- Floor of a 6 inch quadcopter's body. With a second plate above, it clamps four arms.
- Datum: middle of the board stack, x left, y rear, in mm.
- Arm screws, M3: (±24.8, -21.4), (±23.1, 25.1).
- Post screws, M3: (±12.8, -63.5), (±12.5, -25.5), (±12.5, 24.5), (±10, 63.5).
- Board-stack screws, M3: 20 mm square on the datum. Spare M3 pattern: 30.5 mm square, centred at y = -1.
- Light-board screws, M2: (±5, -42). Its buzzer sounds downward at (0, -35.5).
- A belly light shines down through the centre. It is 8.7 × 11.7 mm in the plate, with a 12 × 15 mm flange that rests on top.
- Soft bumpers wrap the nose and tail ends.
- Each motor pulls up with 21 N, up to 118 mm outside the clamp.
- Crashes, grass and grit. No carbon sheet is available.
- 1,500 a year.

The plate has to back up the arm roots and survive knocks at low mass. With carbon ruled out, I take 3 mm 7075-T6, whose high yield strength delays a permanent bend.

It is milled flat. Every hole and window goes straight through, so one side is enough and nothing has to be turned over.

Four lobes reach out under the arms and leave at least 3.2 mm of metal beyond each outer screw hole. Between them the plate draws in to a waist, since nothing needs support there. Overall it is about 135 × 63 mm.

M3 holes are 3.2 mm and M2 holes 2.2 mm. The buzzer gets an 8 mm port and the belly light a 9 × 12 mm window. Six pairs of small windows and one in the nose take out weight between the screws. Their corners are rounded so that a small end mill can cut them. A hard enough crash will still bend the plate for good.

The part in CadQuery (millimetres):

```python
"""Bottom plate."""

import math
import cadquery as cq

PLATE_T = 3
NOSE_POST, FRONT_POST, REAR_POST, TAIL_POST = (12.8, -63.5), (12.5, -25.5), (12.5, 24.5), (10, 63.5)
FRONT_BOLT, REAR_BOLT = (24.8, -21.4), (23.1, 25.1)
LIGHT_POST = (5, -42)
STACK_PITCH = 20  # 20 x 20 board pattern, M3
SPARE_PITCH, SPARE_Y = 30.5, -1  # 30.5 x 30.5 board pattern, M3
M3_HOLE = 3.2
M2_HOLE = 2.2
WAIST_X = 17
FRONT_WAIST = [(30.6, -18, 1.5), (WAIST_X, -13.5, 13)]
REAR_WAIST = [(WAIST_X, 6, 14), (26.5, 14.5, 6), (32.5, 23.5, 2.5)]
LOBES = [(28, -28.7, 1.5), *FRONT_WAIST, *REAR_WAIST, (22, 32.4, 1.5), (17.3, 28.6, 1.6)]
NOSE_EDGE = [(0, -65.6, 8), (6.5, -64.4, 3), (10, -67.2), (14.5, -67.2), (16.5, -65.2), (16.5, -57)]
TAIL_EDGE = [(14, 52), (14, 65.5), (12, 67.5), (8, 67.5), (5.5, 65.8)]
BOTTOM_OUTLINE = [*NOSE_EDGE, (13.5, -54), (13.5, -30, 3), *LOBES, (14, 31), (14, 35.5), (11.5, 38), (11.5, 49.5), *TAIL_EDGE]
PLATE_R, WINDOW_R = 2, 0.85
BOTTOM_WINDOWS = [[(1.7, -26), (4.5, -24), (4.5, -16.5), (1.7, -18.5)],
                  [(1.7, 15), (4.4, 17), (4.4, 24.5), (1.7, 23)],
                  [(1.7, 32.3), (3.7, 32.3), (3.7, 37.3), (7.5, 40.6), (6, 42.3), (1.7, 38.5)],
                  [(1.7, 42.6), (6.5, 47.5), (3.7, 50.8), (3.7, 55), (1.7, 55)],
                  [(7.6, 31), (12.3, 31), (12.3, 34.8), (10, 37.6), (7.6, 35.5)],
                  [(7.6, 56.8), (7.6, 52.3), (10, 50.2), (12.3, 53), (12.3, 56.8)]]
NOSE_WINDOW = [(2.5, -61.8), (4, -57.8), (0, -53.6)]
BUZZER_Y, BUZZER_PORT_D = -35.5, 8
BELLY_W, BELLY_L = 9, 12


def both(*points):
    """Each place on the left and on the right."""
    return [(side * x, y) for x, y in points for side in (1, -1)]


def square(pitch, y=0):
    return both((pitch / 2, y - pitch / 2), (pitch / 2, y + pitch / 2))


def flipped(points):
    return [(-p[0], *p[1:]) for p in points]


def whole(half):
    """A symmetric outline from its left half."""
    return half + flipped([p for p in half[::-1] if p[0]])


def outline(points, radius=0):
    """A polygon with rounded corners; a point's third number is its own radius."""
    corners = rounded_corners(points, radius)
    first = corners[0][-1]
    sketch = cq.Workplane("XY").moveTo(first.x, first.y)
    for start, *arc in corners[1:] + corners[:1]:
        sketch = sketch.lineTo(start.x, start.y)
        if arc:
            sketch = sketch.threePointArc(*arc)
    return sketch.close()


def rounded_corners(points, radius):
    """Start, middle and end of each corner's arc, or the corner itself where it stays sharp."""
    corners = []
    for k, point in enumerate(points):
        at, r = cq.Vector(*point[:2]), point[2] if len(point) > 2 else radius
        back, on = cq.Vector(*points[k - 1][:2]) - at, cq.Vector(*points[(k + 1) % len(points)][:2]) - at
        a, b = back.normalized(), on.normalized()
        half = a.getAngle(b) / 2
        reach = r and min(r / math.tan(half), 0.9 * back.Length, 0.9 * on.Length)
        corners.append([at + a * reach, at + (a + b).normalized() * (reach * (1 - math.sin(half)) / math.cos(half)), at + b * reach] if reach > 0.01 else [at])
    return corners


def rectangle(u0, u1, v0, v1):
    return [(u0, v0), (u1, v0), (u1, v1), (u0, v1)]


STACK_SCREWS = square(STACK_PITCH)
ARM_BOLTS, INNER_POSTS = both(FRONT_BOLT, REAR_BOLT), both(FRONT_POST, REAR_POST)


def plate(half, windows, holes):
    part = outline(whole(half), PLATE_R).extrude(PLATE_T)
    for window in windows:
        part = part.cut(outline(window, WINDOW_R).extrude(PLATE_T))
    for diameter, places in holes.items():
        part = part.cut(cq.Workplane("XY").pushPoints(places).circle(diameter / 2).extrude(PLATE_T))
    return part


def paired(windows):
    return [side for window in windows for side in (window, flipped(window))]


BELLY_WINDOW = rectangle(-BELLY_W / 2, BELLY_W / 2, -BELLY_L / 2, BELLY_L / 2)
BOTTOM_PLATE = (BOTTOM_OUTLINE, [*paired(BOTTOM_WINDOWS), whole(NOSE_WINDOW), BELLY_WINDOW],
                {M3_HOLE: both(NOSE_POST, TAIL_POST) + INNER_POSTS + ARM_BOLTS + STACK_SCREWS + square(SPARE_PITCH, SPARE_Y), M2_HOLE: both(LIGHT_POST), BUZZER_PORT_D: [(0, BUZZER_Y)]})

result = plate(*BOTTOM_PLATE)
```
